This fitting closes the top of a tubular cylinder rod and carries the flange of a joint.

Measure from the rod's end face. The rod has an M28 × 1.5 thread, 23.5 mm deep, then a 3 mm groove; the face is 34 mm across at its narrowest. A ball screw comes up inside to 36 mm below the face. The joint's flange has an M16 × 1.5 thread, 15.5 mm deep, and starts 10 mm above the face. A thin nut, 8 mm high and 24 mm across flats, locks it from below.

The load is up to 13.8 kN, push and pull, reversing often. The fitting must be tightened before nut and flange go on, and nothing wider than the rod's face may stick out, as a cap slides over it in service. We'll order 900 a year.

Reversing load works threads loose, so both ends have to be drawn hard against a shoulder. I turn the fitting from C45 in one piece and blacken it.

A collar 32 mm wide and 2 mm thick sits on the rod's face, inside its 34 mm. Push goes through this contact: about 132 mm², or 105 MPa at 13.8 kN.

The lower plug is 23 mm long, which leaves 13 mm over the screw. The M16 stud stands 23 mm above the collar: 8 for the nut and 15 in the flange.

Each thread has a 3 mm relief at its root. The stud is thinnest there, at 13.6 mm, and a pull of 13.8 kN puts 95 MPa on it. The nut seats on the collar and bridges the relief, so that the neck isn't bent.

Two 3 mm holes in the collar, 21 mm apart, take a pin spanner. The nut covers them afterwards.

CAD program (FreeCAD, mm):

```python
"""Rod end."""

import math

import FreeCAD as App
import Part
from FreeCAD import Vector

ROD_THREAD_D = 28
FINE = 1.5
ROD_END_D, ROD_END_H, PIN_HOLE, PIN_HOLE_PCD = 32, 2, (3, 5), 21  # collar; holes for a pin spanner
PLUG_L, RELIEF_W, STUD_D, STUD_L = 23, 3, 16, 23  # rod end M16 x 1.5 as in ISO 15552; its nut seats on the collar and bridges the relief; nut and flange are set with thread locker


def ring(d, count, first=0):
    """Points on a circle."""
    return [(d / 2 * math.cos(math.radians(a)), d / 2 * math.sin(math.radians(a))) for a in (first + 360 / count * k for k in range(count))]


PIN_HOLES = ring(PIN_HOLE_PCD, 2)


def chamfered(points):
    """A turned outline (radius, height), with a chamfer at each corner that has a third number."""
    out = []
    for k, (r, z, *size) in enumerate(points):
        if not size:
            out.append((r, z))
        for other in (points[k - 1], points[(k + 1) % len(points)]) if size else ():
            part = size[0] / math.hypot(other[0] - r, other[1] - z)
            out.append((r + (other[0] - r) * part, z + (other[1] - z) * part))
    return out


def half_section(points):
    outline = [Vector(r, 0, z) for r, z in chamfered(points)]
    return Part.Face(Part.makePolygon(outline + outline[:1]))


def drilled(d, depth):
    """A blind hole down from z = 0 with the drill's point."""
    r = d / 2
    points = [(0, 0), (r, 0), (r, -depth), (0, -depth - r * math.tan(math.radians(20)))]
    return half_section(points).revolve(Vector(0, 0, 0), Vector(0, 0, 1), 360)


def relief(d):
    """Radius of the run-out groove behind a fine thread."""
    return d / 2 - 0.8 * FINE


ROD_END = [(0, -PLUG_L), (ROD_THREAD_D / 2, -PLUG_L, 1.2), (ROD_THREAD_D / 2, -RELIEF_W), (relief(ROD_THREAD_D), -RELIEF_W), (relief(ROD_THREAD_D), 0), (ROD_END_D / 2, 0, 0.3), (ROD_END_D / 2, ROD_END_H, 0.3),
           (relief(STUD_D), ROD_END_H), (relief(STUD_D), ROD_END_H + RELIEF_W), (STUD_D / 2, ROD_END_H + RELIEF_W), (STUD_D / 2, ROD_END_H + STUD_L, 1.2), (0, ROD_END_H + STUD_L)]

end = half_section(ROD_END).revolve(Vector(0, 0, 0), Vector(0, 0, 1), 360)
for x, y in PIN_HOLES:
    end = end.cut(drilled(*PIN_HOLE).translated(Vector(x, y, ROD_END_H)))

result = end
Part.show(result)
```
